Upper cover of a six-rotor drone, 6,000 a year. Datum: seam plane, centre of the rotor circle, x to the tail, mm.
- Six arms, 21 wide, leave at 30, 90 and 150° each side of the nose. Each arm's catch hooks behind an upright face at radius 90, over an edge 15.4 up. Pull: 40 N standing, 150 N in a hard landing.
- Frame deck: top at 4.3, screws from below at (±41, ±45). Lower shell: seam screws at (±17, ±65.5). All ST2.2.
- Satellite board, 42 x 38: centre x = 51, top face at 21, screws 35 x 31 apart, a 4 high aerial above.
- Power button, 10 x 14, at x = -84. It rests on a switch, with the top of its flange at 16.5.
- Battery cap, 50.6 wide, enters the tail under an edge at 8.3. Its latch rises 1.6 behind a face at x = 90.1.
- A trim, 1.4 thick and 2 at its rear ends, is bonded on top.
- Leads reach 26 up in the middle; speed controllers below give off heat.
- Outdoors, knocks, drizzle.

The shell must take knocks and hold six arm catches, so it is moulded in PC-ABS with 1.6 mm walls. Its crown reaches about 32 mm, clear of the leads.

Each arm gets a hood with a 22 mm mouth, 0.5 mm clear on each side. The catch pulls on the hood's lip, so that wall is 2.6 mm thick and has two ribs behind it. Beyond a 0.7 mm land the lip's underside rises at 17°, to clear the moving catch.

The side hoods lie far from the four frame screws, and their standing pull would open the seam. Bosses at their roots take the four seam screws.

A raised panel gives the satellite aerial headroom, and four bosses hang the board beneath it. The trim lies in a recess with its own wall below.

Slots in both flanks let warm air out. They are cut along the mould's pull and need no slides, but they also admit some rain. All 14 are 1.5 mm wide and open to the sky, so the shell as drawn does not keep wind-blown drizzle off the live speed controllers. Their board must get a conformal coating before the drone is built.

The model, in build123d:

```python
"""Top shell."""

import functools
import math
from build123d import *

ARM_ANGLES = (30, 90, 150, 210, 270, 330)  # from the tail, anticlockwise seen from above
DRAFT = 1
RIB_DRAFT = 0.6
PILOT_D = 1.8
BOSS_D = 4.8
WALL, BLEND = 1.6, 4
CANOPY = [(-100, 6, 4.5, 3, 3.5), (-99, 13, 10, 7, 8), (-97, 20, 15.5, 11, 13), (-94, 26, 21, 14, 17), (-89, 33, 27, 17, 20), (-78, 43, 35, 20, 24),
          (-60, 53, 44, 22, 28), (-40, 60, 50, 23.5, 30.5), (-15, 65, 53.5, 24, 32), (15, 66, 55, 23.5, 32.5), (45, 61, 52, 21, 30), (70, 49, 42, 19, 25),
          (83, 38, 32, 16.5, 20), (89, 28, 23, 14, 16.5), (92, 18, 14, 10, 11.5), (93, 10, 7.5, 6, 7)]
HOOD_R = (50, 93)
HOOD_HALF = (23.5, 15.6)
HOOD_TOP = (15.5, 19)
MOUTH_HALF = 11
MOUTH_TOP = 15.4
LIP_T, LIP_RIB_R, LIP_RIB_Y = 2.6, 82, (5.8, 7.4)  # the lip on which an arm's catch hangs
LIP_LAND, LIP_RELIEF, LIP_RELIEF_HALF = 0.7, 17, 7  # beyond its land the lip's underside rises at this angle, clear of the arm's tongue
GRIP_GROOVES = (71, 75, 79, 83)
PANEL_X, PANEL_Z, PANEL_TILT = 53, 32, 6.5  # raised panel over the satellite aerial
PANEL = (55, 44)
SPINE_X = (-60, 14)
TRIM_T = 1.4
TRIM_GAP = 0.2
TRIM_OUTER = [(-91, 0), (-89.5, 14), (-85, 24.5), (-76, 29.5), (-65, 33), (-38, 40), (-11, 45), (16, 47.5), (36, 48.5), (48, 47), (59, 39.5), (73, 27.5)]
TRIM_INNER = [(-77.5, 0), (-76.5, 13), (-73.5, 22), (-65, 27), (-38, 35), (-11, 40), (16, 42.5), (27, 42.5), (35, 39.5), (47, 27.5)]
LOUVRE_X = 29
LOUVRE_T = 2
VENT_FIRST, VENT_STEP, VENT_ANGLE, VENT_W = (-42, 51.5), (4.7, 0.65), 124, 1.5
VENT_LENGTHS, VENT_Z = (6.5, 7, 7.5, 8, 8, 5.5, 3), 9
NOTCH_X, NOTCH_HALF, NOTCH_Z = 83.5, 16, 14.6
THUMB_REST_X, THUMB_REST_HALF, THUMB_REST_Z = (84.8, 90), 11.5, 17.6
NOSE_SEAM_Y, NOSE_SEAM_W, GROOVE_DEPTH = 20, 1, 0.5
BUTTON_X, BUTTON = -84, (10, 14)
BUTTON_STOP_Z, BUTTON_LIFT = 16.5, 0.4  # the lift keeps any tolerance from holding the switch down
TAIL_HALF, TAIL_TOP = 25.7, 8.3
CATCH_X = 90.1
SHELL_SCREWS = [(x, y) for x in (-41, 41) for y in (-45, 45)]
HOOD_SCREWS = [(x, y) for x in (-17, 17) for y in (-65.5, 65.5)]  # they hold the side hoods' seam shut against the pull of the arms' catches
DECK_Z = (2.5, 4.3)
SATELLITE_X = 51
SATELLITE_Z = 21
SATELLITE_SCREWS = [(SATELLITE_X + x, y) for x in (-17.5, 17.5) for y in (-15.5, 15.5)]


def outline(points, radius=0):
    """A closed outline with rounded corners."""
    turn = sum(a[0] * b[1] - a[1] * b[0] for a, b in zip(points, [*points[1:], points[0]]))
    with BuildSketch() as sketch:
        Polygon(*(points if turn > 0 else points[::-1]), align=None)
        if radius:
            fillet(sketch.vertices(), radius)
    return sketch.sketch


def panel(x0, x1, y0, y1, radius=0):
    return outline([(x0, y0), (x1, y0), (x1, y1), (x0, y1)], radius)


def drafted(sketch, z0, z1, angle=DRAFT):
    """The sketch raised or sunk from z0 to z1, narrowing on the way by the draft angle."""
    solids = []
    for face in sketch.faces():
        solid = Solid.extrude(face, (0, 0, abs(z1 - z0)))
        if angle:
            solid = solid.draft([f for f in solid.faces() if abs(f.normal_at().Z) < 0.5], Plane.XY, angle)
        solids.append(Pos(0, 0, z0) * (solid if z1 > z0 else solid.mirror(Plane.XY)))
    return solids[0] if len(solids) == 1 else Compound(solids)


def post(x, y, d, z0, z1, angle=RIB_DRAFT):
    """A round boss or core pin, d across at z0 and narrowing toward z1."""
    plane, high = Plane((x, y, z0), x_dir=(1, 0, 0), z_dir=(0, 0, z1 - z0)), abs(z1 - z0)
    return Solid.make_cone(d / 2, d / 2 - high * math.tan(math.radians(angle)), high, plane) if angle else Solid.make_cylinder(d / 2, high, plane)


def block(x0, x1, y0, y1, z0, z1):
    return Solid.make_box(abs(x1 - x0), abs(y1 - y0), abs(z1 - z0), Plane((min(x0, x1), min(y0, y1), min(z0, z1))))


def even(rows, count):
    """Rows at even steps, on curves that pass through the given ones and never overshoot them."""
    steps = [math.hypot(b[0] - a[0], max(abs(v - u) for u, v in zip(a[1:], b[1:]))) for a, b in zip(rows, rows[1:])]
    rates = [[(v - u) / h for u, v in zip(a, b)] for a, b, h in zip(rows, rows[1:], steps)]
    slopes = [rates[0], *([2 * p * q / (p + q) if p * q > 0 else 0 for p, q in zip(a, b)] for a, b in zip(rates, rates[1:])), rates[-1]]
    out = []
    for i in range(count):
        s, k = i * sum(steps) / (count - 1), 0
        while k < len(steps) - 1 and s > steps[k]:
            s, k = s - steps[k], k + 1
        t, h = s / steps[k], steps[k]
        out.append([(1 + 2 * t) * (1 - t) ** 2 * a + t * (1 - t) ** 2 * h * p + t * t * (3 - 2 * t) * b + t * t * (t - 1) * h * q for a, b, p, q in zip(rows[k], rows[k + 1], slopes[k], slopes[k + 1])])
    return out


def dome(rows, depth, side, blend):
    """A shell's surface, or one that lies depth under it: steep flanks, a rounded shoulder and a low crown. It runs a little past the seam."""
    middle, length = (rows[0][0] + rows[-1][0]) / 2, (rows[-1][0] - rows[0][0]) / 2
    fx, fy, fz = 1 - depth / length, 1 - depth / max(r[1] for r in rows), 1 - depth / max(r[4] for r in rows)
    sections = []
    for x, half, shoulder, high, crown in even(rows, 30):
        lean, end = half - shoulder, shoulder * (1 - 0.6 * blend)
        flank = [(half + 0.02 * lean, -0.06 * high), (half - 0.1 * lean, 0.3 * high), (shoulder + blend * 1.3 * lean, high * (1 - blend))]
        corner = (flank[2][0] + (flank[2][0] - flank[1][0]) * blend / (0.7 - blend), high)
        corner = (max(corner[0], shoulder - 0.1 * lean), high)
        rise = (crown - high) / (corner[0] - end / 2)
        top = high + rise * (corner[0] - end)
        half_line = [*flank[:2], flank[2], corner, (end, top), (end / 2, crown)]
        points = [Vector(middle + (x - middle) * fx, way * y * fy, side * z * fz) for way, line in ((1, half_line), (-1, half_line[::-1])) for y, z in line]
        skin = Edge.make_bspline(points, [0] * 4 + [k / 9 for k in range(1, 9)] + [1] * 4, 3)
        sections.append(Wire([skin, Edge.make_line(points[-1], points[0])]))
    return Solid.make_loft(sections)


@functools.cache
def canopy(depth=0):
    return dome(CANOPY, depth, 1, 0.14)


def at_arms(shape, angles=ARM_ANGLES):
    return [Rot(0, 0, angle) * shape for angle in angles]


def both_sides(shape):
    return [shape, shape.mirror(Plane.XZ)]


def junctions(shell):
    """The edges at which hoods and humps rise from a shell's skin."""
    skin = shell.faces().filter_by(GeomType.BSPLINE).sort_by(SortBy.AREA)[-1]
    return [e for e in skin.edges() if abs(e.center().Z) > 0.5 and CANOPY[0][0] + 0.1 < e.center().X < CANOPY[-1][0] - 0.1]


def hood_plan(depth, end_wall=WALL):
    (r0, r1), (h0, h1) = HOOD_R, HOOD_HALF
    end = r1 - end_wall * bool(depth)
    return outline([(r0, depth - h0), (end, depth - h1), (end, h1 - depth), (r0, h0 - depth)])


def upper_hood(depth=0):
    """The socket over an arm's hinge, or the room in it."""
    with BuildPart() as hood:
        add(drafted(hood_plan(depth, LIP_T), 0, 24, 2))
        slope = math.degrees(math.atan2(HOOD_TOP[1] - HOOD_TOP[0], HOOD_R[1] - HOOD_R[0]))
        split(bisect_by=Plane(Pos(HOOD_R[1], 0, HOOD_TOP[1] - depth) * Rot(0, -slope, 0)), keep=Keep.BOTTOM)
        fillet(hood.faces().sort_by(Axis.Z)[-1].edges().sort_by(Axis.X)[1:3], 3.5 - depth)
        if not depth:
            fillet([e for e in hood.faces().sort_by(Axis.X)[-1].edges() if e.center().Z > 1], 0.8)
    return hood.part


def hood_boss(x, y):
    """A screw's boss that is joined to a side hood's flank.."""
    half, middle = BOSS_D / 2 + 0.2, x + math.copysign(1, x)
    return drafted(panel(middle - half - 1, middle + half + 1, y - half, y + half, BOSS_D / 2), HOOD_TOP[1], 0, RIB_DRAFT)


def satellite_panel(depth=0):
    length, width = PANEL[0] - 2 * depth, PANEL[1] - 2 * depth
    with BuildPart() as hump:
        add(drafted(panel(-length / 2 - 7, length / 2 + 7, -width / 2 - 7, width / 2 + 7, 15 - depth), -12 - depth, -depth, 30))
        fillet(hump.faces().sort_by(Axis.Z)[-1].edges(), 2.5 - depth)
        if not depth:
            add(drafted(panel(2 - length / 2, length / 2 - 2, 2 - width / 2, width / 2 - 2, 7), -0.3, 1, 0), mode=Mode.SUBTRACT)
            add(drafted(panel(3 - length / 2, length / 2 - 3, 3 - width / 2, width / 2 - 3, 6), -0.5, 0, 0))
    return Pos(PANEL_X, 0, PANEL_Z) * Rot(0, PANEL_TILT, 0) * hump.part


def trim_plan(grow=0):
    """The U of the trim, seen from above."""
    lines = []
    for line, way in ((TRIM_OUTER, 1), (TRIM_INNER, -1)):
        edge = Edge.make_spline([*[Vector(x, -y) for x, y in line[:0:-1]], *map(Vector, line)])
        half = [edge @ (k / 60) + (edge % (k / 60)).rotate(Axis.Z, 90) * way * grow for k in range(30, 61)]
        half[-1] += (edge % 1) * ((line[-1][1] - grow - half[-1].Y) / (edge % 1).Y)
        lines += [[*[Vector(p.X, -p.Y) for p in half[:0:-1]], *half]]
    with BuildSketch() as plan:
        with BuildLine():
            edges = [Spline(*line) for line in lines]
            Line(edges[0] @ 0, edges[1] @ 0)
            Line(edges[0] @ 1, edges[1] @ 1)
        make_face()
    return plan.sketch


def above_trim_floor(plan, depth, step):
    """What lies over the trim's underside, or over a surface depth under that, within a plan. From x = step on it is deeper, for the trim's thicker rear ends."""
    return drafted(plan, 8, 40, 0) - canopy(LOUVRE_T + depth) - (canopy(TRIM_T + depth) & block(-110, step, -70, 70, 5, 45))


def button_plan(grow=0):
    return panel(BUTTON_X - BUTTON[0] / 2 - grow, BUTTON_X + BUTTON[0] / 2 + grow, -BUTTON[1] / 2 - grow, BUTTON[1] / 2 + grow, 1.5 + grow)


def vents():
    """Slanted slots in both flanks, cut along the mould's pull."""
    slots = []
    for k, length in enumerate(VENT_LENGTHS):
        slot = drafted(panel(-0.9, length - 0.6, -VENT_W / 2 - 0.1, VENT_W / 2 + 0.1, VENT_W / 2), 26, VENT_Z, RIB_DRAFT)
        slots += both_sides(Pos(VENT_FIRST[0] + k * VENT_STEP[0], VENT_FIRST[1] + k * VENT_STEP[1]) * Rot(0, 0, VENT_ANGLE) * slot)
    return slots


def grip_grooves():
    grooves = []
    for k, radius in enumerate(GRIP_GROOVES):
        top = HOOD_TOP[0] + (HOOD_TOP[1] - HOOD_TOP[0]) * (radius - HOOD_R[0]) / (HOOD_R[1] - HOOD_R[0])
        grooves += at_arms(drafted(panel(radius - 0.7, radius + 0.7, k * 0.7 - 12.5, 12.5 - k * 0.7, 0.6), top - 0.5, top + 1, 0), (90, 270))
    return grooves


def thumb_rest(depth=0):
    """The block in the tail's notch, or the room in it."""
    plan = panel(THUMB_REST_X[0] + depth, THUMB_REST_X[1] - depth, depth - THUMB_REST_HALF, THUMB_REST_HALF - depth, 1.2 - depth / 2)
    with BuildPart() as rest:
        add(drafted(plan, NOTCH_Z - 1 - depth, THUMB_REST_Z - depth, 2))
        if not depth:
            fillet(rest.faces().sort_by(Axis.Z)[-1].edges(), 0.6)
    return rest.part


@functools.cache
def top_outside():
    spine = outline([(SPINE_X[0], -0.9), (SPINE_X[1], -1.9), (SPINE_X[1], 1.9), (SPINE_X[0], 0.9)], 0.85)
    with BuildPart() as shell:
        add(canopy())
        split(bisect_by=Plane.XY)
        add([*at_arms(upper_hood()), satellite_panel()])
        fillet(junctions(shell), BLEND)
        trim_bed = above_trim_floor(trim_plan(TRIM_GAP), 0, LOUVRE_X - TRIM_GAP)
        notch = drafted(panel(NOTCH_X - 0.5, 100, -NOTCH_HALF - 0.5, NOTCH_HALF + 0.5, 4), NOTCH_Z + 10, NOTCH_Z, 3)
        nose_seams = both_sides(block(CANOPY[0][0], BUTTON_X - 2, NOSE_SEAM_Y - NOSE_SEAM_W / 2, NOSE_SEAM_Y + NOSE_SEAM_W / 2, -1, 30))
        grooves = [groove - canopy(GROOVE_DEPTH) for groove in (drafted(spine, 20, 40, 0), *nose_seams)]
        add([trim_bed, *grooves, notch, *grip_grooves(), *vents()], mode=Mode.SUBTRACT)
        add(thumb_rest())
    return shell.part


@functools.cache
def top_inside():
    """All that the core forms: the room under the top shell, and its openings."""
    mouth = outline([(-MOUTH_HALF - 0.3, -9), (MOUTH_HALF + 0.3, -9), (MOUTH_HALF, MOUTH_TOP), (-MOUTH_HALF, MOUTH_TOP)], 3)
    relief = Pos(HOOD_R[1] - LIP_T - 0.6 + LIP_LAND, MOUTH_TOP) * Rot(0, 0, LIP_RELIEF) * panel(-1, 4, -2, 0)
    with BuildPart() as room:
        add(canopy(WALL))
        split(bisect_by=Plane.XY)
        add([*at_arms(upper_hood(WALL)), satellite_panel(WALL)])
        add([above_trim_floor(trim_plan(1.6), 1.3, LOUVRE_X - 1.6),  # wall under the trim
             drafted(panel(NOTCH_X - 2.2, 100, -NOTCH_HALF - 2.2, NOTCH_HALF + 2.2, 5), NOTCH_Z + 12, NOTCH_Z - WALL, 2),
             *[rib for side in both_sides(drafted(panel(LIP_RIB_R, HOOD_R[1] - 1, *LIP_RIB_Y), 26, MOUTH_TOP + 0.2, RIB_DRAFT)) for rib in at_arms(side)],
             block(CATCH_X, 100, -TAIL_HALF + 2, TAIL_HALF - 2, -4, 20),  # catch of the battery's latch
             drafted(button_plan(1.5), 24, BUTTON_STOP_Z + BUTTON_LIFT),  # guide of the power button
             *[post(x, y, BOSS_D + 0.4, 27, DECK_Z[1]) for x, y in SHELL_SCREWS], *[hood_boss(x, y) for x, y in HOOD_SCREWS],
             *[post(x, y, BOSS_D, 35, SATELLITE_Z) for x, y in SATELLITE_SCREWS]], mode=Mode.SUBTRACT)
        add([*at_arms(Plane.YZ.location * drafted(mouth, HOOD_R[1] - LIP_T - 1.2, HOOD_R[1] + 2, 0)), *at_arms(across(drafted(relief, -LIP_RELIEF_HALF, LIP_RELIEF_HALF, 0))), thumb_rest(WALL),
             drafted(panel(84, 100, -TAIL_HALF - 0.2, TAIL_HALF + 0.2), -2, TAIL_TOP),
             drafted(button_plan(0.3), BUTTON_STOP_Z - 1, 26, RIB_DRAFT),
             *[post(x, y, PILOT_D + 0.1, foot, foot + 13, 0.5) for screws, foot in ((SHELL_SCREWS, DECK_Z[1]), (HOOD_SCREWS, 0)) for x, y in screws],
             *[post(x, y, PILOT_D, SATELLITE_Z, SATELLITE_Z + 6.2, 0.5) for x, y in SATELLITE_SCREWS]])
    return room.part


def across(shape):
    """A shape drawn in side view, turned so that its thickness lies across the arm."""
    return Plane.XZ.location * shape


with BuildPart() as shell:
    add(top_outside())
    add(top_inside(), mode=Mode.SUBTRACT)

result = shell.part
```
